- Corner upright of the welded frame of a floor-standing furnace. Four stand in each frame, so 240 are needed a year.
- Heights run from its lower end, which stands on a castor pad of 92 x 66.
- Rails 35 wide and 35 high meet two neighbouring faces at 0 to 35 and at 439 to 474. Their outer faces lie flush with the upright's.
- The top frame, also of 35 wide rails, rests on the upper end at 1365.
- In the two rear uprights the upper end also receives a threaded plug, 30.8 square and 12.7 deep.
- The frame measures 860 over the uprights. A lid 776 wide sits centrally between them, so 42 is free on each side.
- The furnace weighs 650 kg at most with its load. On an uneven floor two diagonal corners may carry it, 3.2 kN each.
- Indoors, in warm cabinet air.

An upright that carries 3.2 kN and is welded to rails on two sides suits square tube. I use 35 x 35 x 2 in S235, which welds readily, sawn square to 1365.

Straight down, 3200 N on 257 mm² is only 12 MPa, and the rails at its foot help with the pad's offset. The neighbours set the section. At 35 the faces run flush with the rails, and 430 - 35 - 388 leaves 7 between upright and lid. A wall of 2 leaves a bore of 31, which takes the 30.8 plug with 0.1 a side. The tube's weld seam stands up inside by more than that, so in the two rear uprights it is filed flush over the top 13.

The castor pad closes the lower end and the top frame the upper one, so no caps are needed. I cut no holes in it. One piece then fits all four corners either way up, and only a saw is needed to make it, with a file for the rear two. It is powder coated with the finished frame, since coating it earlier would spoil the welds.

The part in CadQuery (millimetres):

```python
"""Post, lying along x with its middle at the origin; either end may be the lower one."""

import cadquery as cq

BASE_Z, MID_Z, TOP_Z = 80, 554, 1480  # above the floor: the frame's underside, top of its middle rails, its top
TUBE, TUBE_R = 35, 3
TUBE_WALL = 2
HIGH_BAY = (MID_Z, TOP_Z - TUBE)
length = HIGH_BAY[1] - BASE_Z

bore = (
    cq.Workplane("XY")
    .box(length, TUBE - 2 * TUBE_WALL, TUBE - 2 * TUBE_WALL)
    .edges("|X")
    .fillet(TUBE_R - TUBE_WALL)
)
member = (
    cq.Workplane("XY")
    .box(length, TUBE, TUBE)
    .edges("|X")
    .fillet(TUBE_R)
    .cut(bore)
)

result = member
```
